- A servo motor stands shaft down on a robot's turret. This part takes its torque to a large gear some way below.
- All depths are from the motor's mounting face, downward.
- Motor shaft: 22 diameter, ends at 55, M8 thread in its end. A 6 mm key lies from 12 to 45, its top 13.5 from the axis.
- Lip seal for a 40 mm shaft: touches at 16.
- Ball bearing 40 × 62 × 12: from 30 to 42. Its outer ring may slide.
- Gear: module 2, 90 teeth, 20°, axis 115 away, teeth from 82 to 100. The ratio is 3.6.
- Room: 30 radius round the teeth; floor at 99.
- 23 N·m at worst, 3,000 rpm, grease below the seal.
- 300 needed a year.

With 90 teeth on the gear, a ratio of 3.6 needs 25 here. The teeth run from 79 to 97 mm deep. They stop 2 mm above the room's floor and still mesh over 15 mm.

The tooth force is 23 / 0.025 = 920 N, about 90 MPa at the root. Speed and wear call for hard flanks: 16MnCr5, turned, hobbed, case-hardened and ground.

Gear and shank are one piece, 90 mm long. The shank is 40 mm across for seal and bearing, then steps to 44 mm, and that shoulder carries the bearing's inner ring. At 44 mm it is still below the tooth roots, which are 45 mm across.

The motor shaft enters a 22 mm bore and meets its floor, which sets the height. An M8 screw from the toothed end draws it tight. Its counterbore is 9 mm deep, for the 8 mm head and a 1 mm bonded seal washer under it; without the washer, grease could creep along the screw and up the keyway to the motor. The keyway is cut in a blind bore, so its tool runs out into a turned groove of 14.5 mm radius.

CAD program (CadQuery, mm):

```python
"""Pinion of the robot's first axis. z runs upward from the underside of the robot's base; the motor's mounting face lies at z = 305, so a depth in the brief is 305 - z."""

import math
import cadquery as cq

LEAD = 0.8
M120_SHAFT, M120_REACH, M120_KEY, M120_KEY_TOP = 22, 55, 6, 13.5  # 3 kW
KEY_PLAY = 0.3
PAD_Z = (271, 289)
PAD_T = 16
J1_MODULE = 2
PINION_TEETH = 25
BACKLASH = 0.1
PINION_Z = (208, 226, 298)
PINION_SHANK = 40
PINION_BEARING_Z = 263


def polar(r, angle):
    return r * math.cos(math.radians(angle)), r * math.sin(math.radians(angle))


J1_MOTOR_Z = PAD_Z[1] + PAD_T
PINION_SCREW_HOLE = (9, 14, 9)  # diameter, the counterbore's diameter and depth


def spur(plane, module, teeth):
    """Involute teeth, the first on +x."""
    pitch, base = module * teeth / 2, module * teeth / 2 * math.cos(math.radians(20))
    involute = lambda r: math.degrees(math.tan(math.acos(base / r)) - math.acos(base / r))
    half = lambda r: math.degrees((math.pi * module / 2 - BACKLASH) / 2 / pitch) + involute(pitch) - involute(max(r, base))
    root, tip = pitch - 1.25 * module, pitch + module
    radii = [root + (tip - root) * k / 5 for k in range(6)]
    outline = plane.moveTo(*polar(root, -half(root)))
    for k in range(teeth):
        a = 360 * k / teeth
        up, down = ([polar(r, a + way * half(r)) for r in radii] for way in (-1, 1))
        outline = (
            outline.spline(up[1:], includeCurrent=True)
            .threePointArc(polar(tip, a), down[-1])
            .spline(down[-2::-1], includeCurrent=True)
            .threePointArc(polar(root, a + 180 / teeth), polar(root, a + 360 / teeth - half(root)))
        )
    return outline.close()


PINION_FLOOR = J1_MOTOR_Z - M120_REACH
PINION_SHAFT = [(PINION_SHANK / 2 - 1, PINION_Z[2]), (PINION_SHANK / 2, PINION_Z[2] - 3), (PINION_SHANK / 2, PINION_BEARING_Z), (22, PINION_BEARING_Z),
    (22, PINION_Z[1])]
KEYWAY_RELIEF = (14.5, PINION_FLOOR + 8, PINION_FLOOR + 15)  # groove into which the keyway's tool runs out: radius, from and to

low, top_of_teeth, top = PINION_Z

shank = (
    cq.Workplane("XZ")
    .polyline([(0, top), *PINION_SHAFT, (0, top_of_teeth)])
    .close()
    .revolve(360, (0, 0), (0, 1))
)
pinion = spur(cq.Workplane("XY", origin=(0, 0, low)), J1_MODULE, PINION_TEETH).extrude(top_of_teeth - low).union(shank)

# Seat of the motor's shaft, with a lead-in
pinion = pinion.faces(">Z").workplane(origin=(0, 0, top)).hole(M120_SHAFT, top - PINION_FLOOR)
pinion = pinion.faces(">Z").edges(cq.selectors.RadiusNthSelector(0)).chamfer(LEAD)

# Screw into the shaft's end
pinion = pinion.faces("<Z").workplane(origin=(0, 0, low)).cboreHole(*PINION_SCREW_HOLE, depth=PINION_FLOOR - low + 1)

relief = (
    cq.Workplane("XY", origin=(0, 0, KEYWAY_RELIEF[1]))
    .circle(KEYWAY_RELIEF[0])
    .extrude(KEYWAY_RELIEF[2] - KEYWAY_RELIEF[1])
)
keyway = (
    cq.Workplane("XY", origin=(0, 0, top))
    .center((M120_KEY_TOP + KEY_PLAY) / 2, 0)
    .rect(M120_KEY_TOP + KEY_PLAY, M120_KEY)
    .extrude(KEYWAY_RELIEF[2] - top)
)

result = pinion.cut(relief).cut(keyway)
```
